Holds down the lid over a robotic mower's control panel until the stop bar is pressed. It is fixed to the lid and hooks into a springy leaf on the frame. Datum: the front screw boss under the lid, at its seat; x forward, z up.

- Two bosses for 2.9 mm screws, driven from below: x 0 and x −14 mm.
- Leaf: 0.3 mm thick, upright at x 18.5 mm, with a window 16.4 mm wide from z −14.6 to −20.6 mm.
- The stop bar pushes the leaf about 3 mm forward to free the lid; shutting the lid pushes it the same way.
- A spring lifts the lid with 3 N. The catch must also stand a 20 N tug at the lid's edge.
- The lid may rise no more than 0.5 mm when caught.
- Rain gets in here.
- Needed: 10,000 a year.

The window lies about 15 mm under the lid's bosses and 18.5 mm ahead, so the catch is a strip with two bends: a foot on the bosses, a drop, and a toe that points forward. Stamping makes it in one progressive die. Stainless spring steel 301 needs no coating in the rain.

The strip is 1 mm thick and 14 mm wide, which leaves 1.2 mm on each side of the toe in the window. The toe's upper face lies 0.4 mm under the window's edge, so the lid rises by no more than that. It reaches about 2 mm past the leaf, a safe hold, yet less than the 3 mm that the leaf is pushed.

A 20 N tug bends the foot most at the front screw hole: 20 × 18.5 = 370 N mm on 10.6 mm of width, or 210 MPa, far below this steel's yield. The strip's end corners are rounded to 2 mm.

The model, in CadQuery:

```python
"""Lid catch, drawn on the mower's own axes: the brief's datum lies at x = 60, y = 0, z = 275."""

import cadquery as cq

SMALL_CLEAR = 3.4
STRIP_CORNER = 2
CATCH = [(41, 274.5), (70, 274.5), (70, 259.5), (80.6, 259.5)]  # the middle of its strip: x, z
CATCH_SCREWS, CATCH_WIDE, CATCH_SHEET, CATCH_BEND = [(46, 0), (60, 0)], 14, 1, 6


def make_lid_catch():
    (start, top), (web, _), (_, low), (end, _) = CATCH
    half = CATCH_SHEET / 2
    inner, outer = CATCH_BEND, CATCH_BEND + CATCH_SHEET
    return (
        cq.Workplane("XZ")
        .moveTo(start, top + half)
        .lineTo(web + half - outer, top + half)
        .tangentArcPoint((web + half, top + half - outer), relative=False)
        .lineTo(web + half, low + half + inner)
        .tangentArcPoint((web + half + inner, low + half), relative=False)
        .lineTo(end, low + half)
        .lineTo(end, low - half)
        .lineTo(web - half + outer, low - half)
        .tangentArcPoint((web - half, low - half + outer), relative=False)
        .lineTo(web - half, top - half - inner)
        .tangentArcPoint((web - half - inner, top - half), relative=False)
        .lineTo(start, top - half)
        .close()
        .extrude(CATCH_WIDE / 2, both=True)
        .edges("|Z and (<X or >X)")
        .fillet(STRIP_CORNER)
        .copyWorkplane(cq.Workplane("XY", origin=(0, 0, top + 1)))
        .pushPoints(CATCH_SCREWS)
        .hole(SMALL_CLEAR, 2)
    )


result = make_lid_catch()
```
